Behind the sloping window of an instrument's front, a 4.3 inch touch display has to be held against a foam gasket, squeezed from 3 to 2 mm, and against finger taps of about 1 N. The display is 105.5 x 67.2 mm, weighs 95 g and tilts 42.5° from level; its back has M3 threads at 90 x 34 mm and a plug of 14 x 7 mm in the middle, 5 mm high. The front offers four bosses with M3 threads, 62 mm either side of the middle, whose upright ends face the rear: measured from the lower pair, the upper pair is 39.8 mm further back and 52.5 mm higher, and the centre of the display's back is 20.9 mm back and 27.5 mm up; 800 brackets a year are needed, for dry indoor use inside the housing.

The display leans at 42.5° while the bosses end in upright faces, so the bracket has to turn from one direction to the other. Bent sheet does this cheaply at 800 a year. I use 1.5 mm galvanised steel, which needs no paint inside a dry housing.

A flat pan of 124 x 44 mm lies on the display's back and takes its four screws. An opening of 70 x 24 mm clears the plug and its cable, and leaves 10 mm of sheet above and below.

At each side a strip 12 mm wide follows the slope and is bent by 47.5° at both ends, so that its ears stand flat on the bosses. All four ear screws then go in level from behind, with nothing to reach round. The ears' holes lie 8 mm from the bend lines, so bending doesn't pull them oval. The bosses' positions set how far the gasket is squeezed, and nothing has to be adjusted.

The part in OpenSCAD (millimetres):

```openscad
// Display bracket, drawn where it sits in the instrument: x from the middle, y to the rear, z up.
// The lower pair of bosses, from which the brief measures, ends at y = -127.1, z = 160.4.

$fn = 96;

NOSE = [-150.5, 171];
SLOPE = 42.5;
WINDOW_UP = 44;
RECESS = 3.5;
LAND = 2;
SHEET = 1.5;
DISPLAY = [105.5, 67.2, 10];
DISPLAY_HOLES = [90, 34];
GASKET_SET = 2;
EAR_X = 62;
EAR_W = 12;
EAR_UP = [-28, 26];
EAR_LENGTH = 13;
EAR_RISE = [-8, 8];
CLEAR = 3.4;  // M3

BEND = 1.5 * SHEET;  // radius of the centre line
TURN = 90 - SLOPE;
MIDDLE = -DISPLAY[2] - SHEET / 2;  // centre line of the sheet behind the display
STEPS = 16;

module at_display() {
    translate([0, NOSE[0], NOSE[1]])
        rotate([SLOPE, 0, 0])
            translate([0, WINDOW_UP, -RECESS - LAND - GASKET_SET])
                children();
}

module grid(pitches) {
    for (i = [-1, 1], j = [-1, 1])
        translate([i * pitches[0] / 2, j * pitches[1] / 2])
            children();
}

function arc(centre, r, from, to) =
    [for (i = [0:STEPS])
        let (a = from + (to - from) * i / STEPS)
        centre + r * [cos(a), sin(a)]];

// One face of the folded sheet, at a distance w from its centre line.
function face(w) =
    let (
        upright = [sin(SLOPE), cos(SLOPE)],
        normal = [-cos(SLOPE), sin(SLOPE)],
        low = [EAR_UP[0], MIDDLE],
        high = [EAR_UP[1], MIDDLE],
        setback = BEND * tan(TURN / 2)
    )
    concat(
        [low - EAR_LENGTH * upright + w * normal],
        arc(low + [setback, -BEND], BEND + w, 90 + TURN, 90),
        arc(high + [-setback, BEND], BEND - w, 270, 270 + TURN),
        [high + EAR_LENGTH * upright + w * normal]
    );

// Sheet along a centre line, bent to an inside radius of one thickness.
module folded(length) {
    upper = face(SHEET / 2);
    lower = face(-SHEET / 2);
    rotate([90, 0, 90])
        linear_extrude(length)
            polygon(concat(upper, [for (i = [len(lower) - 1:-1:0]) lower[i]]));
}

module pan() {
    translate([0, 0, -DISPLAY[2] - SHEET])
        linear_extrude(SHEET)
            difference() {
                square([2 * EAR_X, DISPLAY_HOLES[1] + 10], center = true);
                offset(r = 3)
                    square([70 - 6, 24 - 6], center = true);
                grid(DISPLAY_HOLES)
                    circle(d = CLEAR);
            }
}

module ear_screws() {
    for (s = [-1, 1], i = [0, 1])
        translate([s * EAR_X, EAR_UP[i], MIDDLE])
            rotate([-SLOPE, 0, 0])
                translate([0, 0, EAR_RISE[i]])
                    rotate([90, 0, 0])
                        cylinder(d = CLEAR, h = 2 * SHEET, center = true);
}

module bracket() {
    difference() {
        union() {
            for (s = [-1, 1])
                translate([s * EAR_X - EAR_W / 2, 0, 0])
                    folded(EAR_W);
            pan();
        }
        ear_screws();
    }
}

at_display() bracket();
```
